Design the gear case between a robot's pedestal and its first reducer. Datum: the first axis on the pedestal's top face; x forward, z up, in mm.

- Pedestal: M12 threads at (72, ±98) and (−141, ±101); 8 mm pins at (−118, 106) and (48, −105).
- Reducer: seat at z = 48, spigot Ø182 × 14, eight M10 on Ø203, flange Ø222. Its wheel, Ø147, turns at z = 18.5 to 31.5.
- Motor, from below at x = 96: pilot Ø80 × 4, four M8 on Ø145. Its Ø51 pinion reaches z = 33.
- Lip seal 45 × 58 × 7 on the axis, from below, round a Ø45 pipe.
- On top: a stop post's Ø20 × 30 spigot at (136, 0), hit with 9 kN, and a 6 mm setting pin at (−126, 0).

The reducer brings 1,900 N m of tilt. The case holds grease. Weight is no concern. 200 a year.

With weight free and 200 a year, cast iron from a sand mould suits: it is stiff, and threads and bearing seats last in it. Both faces are milled, 48 mm apart.

A Ø162 chamber gives the wheel 7.5 mm all round. The pinion's Ø55 pocket breaks into it, so the gears meet inside one grease room. Below lies a 16 mm floor, thick enough for the motor's M8 threads and for the 7 mm seal seat. The two rear M8 threads run through into the grease, so their screws need thread lock, which also seals them.

The tilt loads the worst reducer screw with 4 × 1,900 / (8 × 0.203 m) = 4.7 kN, which an M10 in 18 mm of thread carries easily. The pedestal's M12 heads are sunk 34 mm into the top, out of the reducer's way, with 14 mm of iron under them.

A nose at the front covers the pinion and gives the stop post a 31 mm deep seat. The roof slopes away from the reducer's seat, which also lets the pattern draw. Grease has an M6 inlet on top and a drain below.

The model, in CadQuery:

```python
"""Base deck. The pedestal's top face, z = 0 in the brief, lies at z = 205 here."""

import math
import cadquery as cq

STOCK, DRAFT = 3, 1.5  # machining stock and draft of the castings
LEAD = 0.5  # lead-in of seats and shafts
O_RING_GROOVE = (2.7, 1.5)
M = {6: (1, 6.6), 10: (1.5, 11), 12: (1.75, 13.5)}  # pitch and clearance hole
MIDDLE = (0, 0)
POINT = math.tan(math.radians(20)) / 2  # length of a 140 degree drill point for each mm of diameter


def polar(r, angle, centre=MIDDLE):
    return centre[0] + r * math.cos(math.radians(angle)), centre[1] + r * math.sin(math.radians(angle))


def circle_of(count, pcd, start=0, centre=MIDDLE):
    return [polar(pcd / 2, start + k * 360 / count, centre) for k in range(count)]


def box_corners(a0, a1, b0, b1):
    return [(a0, b0), (a1, b0), (a1, b1), (a0, b1)]


def mirrored(half):
    """Corners on the positive side of the first axis, followed by their mirror images."""
    return [*half, *((a, -b, *r) for a, b, *r in reversed(half))]


def outline(level, corners, r=0, inset=0):
    """A convex polygon, its corners (a, b) or (a, b, radius) rounded, and its sides moved in by inset."""
    points = [cq.Vector(c[0], c[1], level) for c in corners]
    bends = []
    for k, p in enumerate(points):
        u, v = (p - points[k - 1]).normalized(), (points[(k + 1) % len(points)] - p).normalized()
        cos = math.sqrt((1 + u.dot(v)) / 2)
        inward = cq.Vector(-(u + v).y, (u + v).x, 0).normalized()
        p = p + inward * (inset / cos)
        radius = (corners[k][2] if len(corners[k]) > 2 else r) - inset
        run = radius * math.sqrt(1 - cos ** 2) / cos
        bends.append((p - u * run, p + inward * (radius * (1 / cos - 1)), p + v * run))
    edges = []
    for before, bend in zip(bends[-1:] + bends, bends):
        edges.append(cq.Edge.makeLine(before[2], bend[0]))
        edges.append(cq.Edge.makeThreePointArc(*bend))
    return cq.Wire.assembleEdges(edges)


def drafted(parting, end, corners, r):
    """A cast prism, widest at the parting."""
    inset = (end - parting) * math.tan(math.radians(DRAFT))
    return cq.Solid.makeLoft([outline(parting, corners, r), outline(end, corners, r, inset)], True)


def fitted(d, depth):
    """Section of a seat with a lead-in, as (radius, depth)."""
    return [(d / 2 + LEAD, 0), (d / 2, LEAD), (d / 2, depth), (0, depth)]


def tapped(m, depth):
    """In a blind hole the tap runs one pitch further than depth, for its lead."""
    pitch = M[m][0]
    drill, end = m - pitch, depth + pitch
    deep = end + 2 * pitch
    return [(m / 2, 0), (m / 2, end), (drill / 2, end), (drill / 2, deep), (0, deep + POINT * drill)]


def reamed(d, depth):
    drill, deep = d - 0.2, depth + 1
    return [(d / 2 + 0.3, 0), (d / 2, 0.3), (d / 2, depth), (drill / 2, depth), (drill / 2, deep), (0, deep + POINT * drill)]


def turned(way, level, at, section):
    """Cutters of a turned section, entering at level and going up (way = 1) or down (way = -1)."""
    cutter = (
        cq.Workplane("XZ")
        .polyline([(0, 0), *((r, way * depth) for r, depth in section)])
        .close()
        .revolve(360, (0, 0, 0), (0, 1, 0))
        .val()
    )
    return cq.Workplane("XY", origin=(0, 0, level)).pushPoints(at).eachpoint(lambda loc: cutter.moved(loc), True)


MOTOR_PILOT, MOTOR_PCD = (80, 4), 145

BASE_HALF, BASE_REAR, DECK_Z, DECK_TOP = 120, -160, 205, 253
J1_MODULE, J1_PINION_TEETH, J1_WHEEL_TEETH = 1.5, 32, 96
J1_PINION_END = 33
J1_MOTOR_AT = (J1_MODULE * (J1_PINION_TEETH + J1_WHEEL_TEETH) / 2, 0)
J1_PILOT_D = 182
J1_SPIGOT = 14
J1_CASE_SCREWS = circle_of(8, 203, 22.5)
PIPE_D = 45
PIPE_SEAL = (45, 58, 7)
DECK_SCREWS, DECK_DOWELS = mirrored([(72, 98), (-141, 101)]), [(-118, 106), (48, -105)]
J1_STOP_AT = (136, 0)
J1_ZERO_AT, ZERO_PIN = (-126, 0), 6  # the setting pin drops in here when the first axis stands at its zero
J1_NIPPLE_AT, J1_DRAIN_AT, GREASE_THREAD = (122, -20), (-62, 35), 6
POST_SPIGOT = (20, 30)  # the buffer posts are pressed in, and bend before the castings break

DECK_PLAN = mirrored([(119, 74), (70, BASE_HALF), (BASE_REAR, BASE_HALF)])
DECK_CROWN = mirrored([(114, 47, 100), (47, 114, 100), (-114, 114, 108)])
DECK_FLOOR, CHAMBER_D = DECK_Z + 16, 162


def deck_casting():
    """Gear case of J1: a hipped roof round the reducer's seat, and a nose over the motor's pinion."""
    low, top = DECK_Z - STOCK, DECK_TOP + STOCK
    roof = cq.Solid.makeLoft(
        [outline(low, DECK_PLAN, 7, -0.3), outline(DECK_Z + 5, DECK_PLAN, 7), outline(top, DECK_CROWN)], True
    )
    return (
        cq.Workplane(obj=roof)
        .union(drafted(low, DECK_FLOOR, box_corners(60, 162, -66, 66), 12))
        .union(drafted(low, top, box_corners(70, 159, -44, 44), 8))
        .union(drafted(low, top, box_corners(J1_ZERO_AT[0] - 12, -100, -12, 12), 6))
    )


def make_base_deck():
    under = cq.Workplane("XY", origin=(0, 0, DECK_Z))
    upper = cq.Workplane("XY", origin=(0, 0, DECK_TOP))
    wide, deep = O_RING_GROOVE
    floor = DECK_FLOOR - DECK_Z
    room = J1_PINION_END + 1

    # under face
    deck = deck_casting().copyWorkplane(under).rect(340, 256).cutBlind(-(STOCK + 1))
    # motor O-ring and pilot
    deck = deck.copyWorkplane(under).pushPoints([J1_MOTOR_AT]).circle(MOTOR_PILOT[0] / 2 + wide).cutBlind(deep)
    deck = deck.cut(turned(1, DECK_Z + deep, [J1_MOTOR_AT], fitted(MOTOR_PILOT[0], MOTOR_PILOT[1] + 1 - deep)))
    # pinion room and grease pocket
    deck = deck.copyWorkplane(under).pushPoints([J1_MOTOR_AT]).circle(55 / 2).cutBlind(room)
    deck = deck.copyWorkplane(under).pushPoints([J1_NIPPLE_AT]).circle(14 / 2).cutBlind(room)
    # seal seat and pipe way
    deck = deck.cut(turned(1, DECK_Z, [MIDDLE], fitted(PIPE_SEAL[1], PIPE_SEAL[2])))
    deck = deck.copyWorkplane(under).circle((PIPE_D + 3) / 2).cutBlind(floor)
    # motor screws
    deck = deck.copyWorkplane(under).pushPoints(circle_of(4, MOTOR_PCD, 45, J1_MOTOR_AT)).circle(8 / 2).cutBlind(floor)
    # dowels
    deck = deck.cut(turned(1, DECK_Z, DECK_DOWELS, reamed(8, 9)))
    # grease drain
    deck = deck.copyWorkplane(under).pushPoints([J1_DRAIN_AT]).circle(GREASE_THREAD / 2).cutBlind(floor)

    # reducer face
    deck = deck.copyWorkplane(upper).pushPoints([(10, 0)]).rect(310, 244).cutBlind(STOCK + 1)
    # reducer pilot and gear chamber
    deck = deck.cut(turned(-1, DECK_TOP, [MIDDLE], fitted(J1_PILOT_D, J1_SPIGOT + 1)))
    deck = deck.copyWorkplane(upper).circle(CHAMBER_D / 2).cutBlind(DECK_FLOOR - DECK_TOP)
    # reducer screws
    deck = deck.cut(turned(-1, DECK_TOP, J1_CASE_SCREWS, tapped(10, 18)))
    # pedestal screws
    deck = (
        deck.copyWorkplane(upper)
        .pushPoints(DECK_SCREWS)
        .cboreHole(M[12][1], 25, DECK_TOP - DECK_FLOOR + 2, DECK_TOP - DECK_Z)
    )
    # buffer post
    deck = deck.cut(turned(-1, DECK_TOP, [J1_STOP_AT], fitted(POST_SPIGOT[0], POST_SPIGOT[1] + 1)))
    # zero pin
    deck = deck.cut(turned(-1, DECK_TOP, [J1_ZERO_AT], reamed(ZERO_PIN, 10)))
    # grease inlet and grease way
    deck = deck.cut(turned(-1, DECK_TOP, [J1_NIPPLE_AT], tapped(GREASE_THREAD, 8)))
    return deck.copyWorkplane(upper).pushPoints([J1_NIPPLE_AT]).circle(4 / 2).cutBlind(DECK_Z + room - DECK_TOP)


result = make_base_deck()
```
